A rail wheel turns on a fixed axle between the two walls of a steel truck. The wall toward the cutting table is 6 mm thick and must stay unpierced against slag, so the axle's inner end needs a support on that wall's inside face.

Requirements:
- Hold a 24.98 mm axle square to the wall. Its end stops 1 mm short of the wall.
- Carry 1.8 kN across the axle, steady, with the wheel rolling.
- Line up with a 25 mm hole in the opposite wall, 268 mm away, after the truck has been welded.
- Give a flat face to a spacer sleeve of 32 mm outside diameter. Support and sleeve share the 104 mm between wall and wheel bearing, and the sleeve is cut to suit.
- 240 a year.

A plain ring welded to the wall does this job. It is turned from S235 bar, which welds to the wall without trouble.

At 18 mm long, it holds 17 mm of the axle, at a pressure of 1,800 / (25 × 17) = 4 MPa. The length matters more for holding the axle square than for strength.

The outside is 44 mm, which leaves a 9.5 mm wall. The weld bead runs round the outer edge, well away from the bore, and the free face is wider than the 32 mm sleeve that bears on it.

Welding would shift a finished bore. The ring is therefore bored to only 22 mm at first, and so is the hole opposite. A reamer alone would follow the shifted bore. In the welded truck a boring bar, steadied close to the ring, therefore first opens both in line to 24.7 mm and breaks the edge of the ring's mouth; this cleans up a shift of up to 1.3 mm. A reamer then takes both to 25 mm. It needs a short lead, as the wall closes the ring's bore. All edges are broken by 0.5 mm so that the axle enters easily. The bore's edge at the wall is out of reach after welding, so the loose ring is chamfered there by 2 mm, from 22 mm out to 26 mm; where the ring has not shifted, 0.5 mm of this is left at 25 mm.

The model, in FreeCAD:

```python
"""Axle boss, as finished in the welded truck; the loose ring is bored to 22 mm."""

import FreeCAD as App
import Part
from FreeCAD import Vector

LEAD_IN = 0.5
AXLE_D = 25
BOSS_D = 44
BOSS_L = 18


def turned(profile):
    """Revolves (radius, height) corners about z."""
    points = [Vector(r, 0, z) for r, z in profile]
    face = Part.Face(Part.makePolygon(points + points[:1]))
    return face.revolve(Vector(0, 0, 0), Vector(0, 0, 1), 360)


def ring(outer, bore, length, edge=LEAD_IN):
    """The section of a sleeve with all four edges broken."""
    a, b = bore / 2, outer / 2
    return [(a + edge, 0), (b - edge, 0), (b, edge), (b, length - edge), (b - edge, length), (a + edge, length), (a, length - edge), (a, edge)]


outer = BOSS_D
bore = AXLE_D
length = BOSS_L
edge = LEAD_IN

tube = turned(ring(outer, bore, length, edge))

result = tube
Part.show(result)
```
